- Removable panel under the base of a pipetting machine. It closes the service opening and carries the 24 V supply, so that both come away together.
- Datum: the opening's centre; x to the right, y to the back, in mm.
- Opening: 172 x 250 in a floor whose underside is 15 above the bench. M3 threads in the floor at x ±92, y -110, 0, 110.
- Supply, 0.34 kg, 108 W: centre x -18, y 55; M3 threads 105 x 77 apart; it stands on 8 mm spacers.
- Sheet roof over the supply: M3 threads at x -69 and 41, y -6 and 116.
- Mains cable clip: M4 stud at x 70, y 60.
- Rubber feet, 30 in diameter, at x ±114, y -154 and 126.
- Liquid that gets into the base must run out, and cooling air must get in.
- 150 a year.

A flat panel is enough, because the supply weighs only 0.34 kg. I cut it by laser from 1.5 mm galvanised sheet; the zinc protects it without paint, and it needs no bends.

It lies against the floor from below, so it drops away with the supply on it. At 196 x 274 mm it laps the opening by 12 mm all round, and the six screws sit in the middle of that lap. The width is close to its limit: the rear feet begin at x 99, 1 mm from the edge.

Twenty-two slots of 50 x 4 mm let air in and liquid out. Sixteen are in the front half. Six lie under the supply, where the spacers keep 8 mm free, so a puddle drains before it reaches the case.

Supply, roof and floor screws all pass through 3.4 mm holes. The cable clip's stud is pressed into a 4 mm hole.

CAD program (CadQuery, mm):

```python
"""Hatch. The origin is on its underside, 70 in front of the opening's centre: y here is the brief's y + 70."""

import cadquery as cq


def grid(xs, ys):
    return [(x, y) for y in ys for x in xs]


def row(count, pitch, middle=0):
    return [middle + (k - (count - 1) / 2) * pitch for k in range(count)]


CLEAR = {2.5: 2.9, 3: 3.4, 4: 4.5, 5: 5.5}
SHEET = 1.5
OPENING, HATCH_Y, HATCH_LAP = (172, 250), 70, 12  # service opening in the floor
HATCH_BOLTS = grid(row(2, OPENING[0] + HATCH_LAP), row(3, 110, HATCH_Y))
SUPPLY_AT = (-18, 125)
SUPPLY_HOLES = grid(row(2, 105), row(2, 77))
SUPPLY_BOLTS = [(SUPPLY_AT[0] + x, SUPPLY_AT[1] + y) for x, y in SUPPLY_HOLES]
MAINS_STUD = (70, 130)
GUARD_XS = (-84, 56)
GUARD_W = 106
GUARD_FOOT = 14
GUARD_BOLTS = grid(row(2, 110, sum(GUARD_XS) / 2), row(2, GUARD_W + GUARD_FOOT + 2, SUPPLY_AT[1]))
VENT, FLOOR_VENTS = (50, 4), grid(row(2, 70), row(8, 10)) + grid([SUPPLY_AT[0]], row(6, 10, SUPPLY_AT[1]))  # they also drain


hatch = (
    cq.Workplane("XY")
    .pushPoints([(0, HATCH_Y)])
    .rect(OPENING[0] + 2 * HATCH_LAP, OPENING[1] + 2 * HATCH_LAP)
    .extrude(SHEET)
    .edges("|Z")
    .fillet(8)
    .faces(">Z")
    .workplane(origin=(0, 0, 0))
    .pushPoints(FLOOR_VENTS)
    .slot2D(*VENT)
    .cutThruAll()
    .pushPoints(HATCH_BOLTS + SUPPLY_BOLTS + GUARD_BOLTS)
    .hole(CLEAR[3])
    .pushPoints([MAINS_STUD])
    .hole(4)
)

result = hatch
```
